A 1.3 kg pump unit hangs under the shell of our pool cleaner. Two of these parts hold it up into saddles of the shell, so 40,000 are needed a year.

Take the shaft's axis as datum, with up towards the shell. The unit's housing is a tube 60 mm across. Two posts of the shell, 38.2 mm either side, end 8 mm above the axis and have pilot holes for 3.5 mm thread-forming screws, driven from below. Other features of the housing leave the tube free only from 29.6 to 37.8 mm along the shaft. A sponge strip, 6 mm wide, 2 thick and 60 long, goes under the tube and should be squeezed to 1.4 mm, to take up the scatter of the mouldings.

Allow five times the unit's weight for knocks. It works in chlorinated water.

Five times 1.3 kg is 64 N, or 32 N for each clamp and 16 N for each leg. That suits a plain moulded strap in ABS. It passes under the tube as a half round, with a radius of 31.4 mm inside: the tube's 30 and the 1.4 left for the sponge. The ears screw hard onto the posts, so the squeeze comes from the shape and not from how far a screw is turned.

The strap is 3 mm thick. It is 7.4 mm wide at the ears, centred 33.7 mm along the shaft, which fits the free length of tube, and narrows downward for draft while still carrying the 6 mm strip. The ears are also 3 mm thick. Each screw stands about 5.2 mm from the middle of its leg, so an ear sees 16 × 5.2 = 83 N mm. This acts at the screw's hole, which leaves 7.4 − 3.9 = 3.5 mm of the width, and makes 16 MPa there. ABS yields at about 40 MPa, so the ear holds.

The legs open upward by 1 degree. The mould parts at the tops of the ears and needs no slide.

CAD program (build123d, mm):

```python
"""Motor clamp. A strap that is screwed hard onto two posts; its pad presses the motor housing into a saddle of the shell."""

import math
from build123d import *

DRAFT = 0.6
PUMP_Z = 145
HOUSING_R = 30
CLAMP_W = 7.4
CLAMP_T = 3
CLAMP_Y = 38.2
CLAMP_Z = 153
CLAMP_EAR = 3
PAD_ROOM = 1.4
MEDIUM = (3.5, 2.8, 3.9)
DOWN = (Align.CENTER, Align.CENTER, Align.MAX)


def sin(angle):
    return math.sin(math.radians(angle))


def cos(angle):
    return math.cos(math.radians(angle))


def lean(depth, angle=DRAFT):
    """How far a face at that angle runs out over the depth."""
    return depth * math.tan(math.radians(angle))


def mirrored(points):
    """A closed outline from its right half."""
    return [*points, *[(-u, v) for u, v in reversed(points) if u]]


def clamp_outline(radius):
    """The room inside a strap of that radius: a half round with legs that open upward."""
    with BuildSketch(Plane.YZ) as outline:
        Circle(radius)
        Polygon(*mirrored([(radius * cos(1), -radius * sin(1)), (radius * cos(1) + lean(40, 1), 40 - radius * sin(1))]), align=None)
    return outline.sketch


def clamp_width():
    top = CLAMP_Z - PUMP_Z
    with BuildPart() as slab:
        with BuildSketch(Plane.XZ):
            Polygon(*mirrored([(CLAMP_W / 2 - lean(top - z), z) for z in (-40, top)]), align=None)
        extrude(amount=CLAMP_Y + 5, both=True)
    return slab.part


top = CLAMP_Z - PUMP_Z
with BuildPart() as clamp:
    extrude(clamp_outline(HOUSING_R + PAD_ROOM + CLAMP_T), amount=CLAMP_W, both=True)
    with Locations((0, 0, top)):
        Box(2 * CLAMP_W, 2 * CLAMP_Y + 9, CLAMP_EAR, align=DOWN)
    add(clamp_width(), mode=Mode.INTERSECT)
    extrude(clamp_outline(HOUSING_R + PAD_ROOM), amount=CLAMP_W, both=True, mode=Mode.SUBTRACT)
    with Locations((0, CLAMP_Y, top), (0, -CLAMP_Y, top)):
        Cylinder(MEDIUM[2] / 2, 4, align=DOWN, mode=Mode.SUBTRACT)

result = clamp.part
```
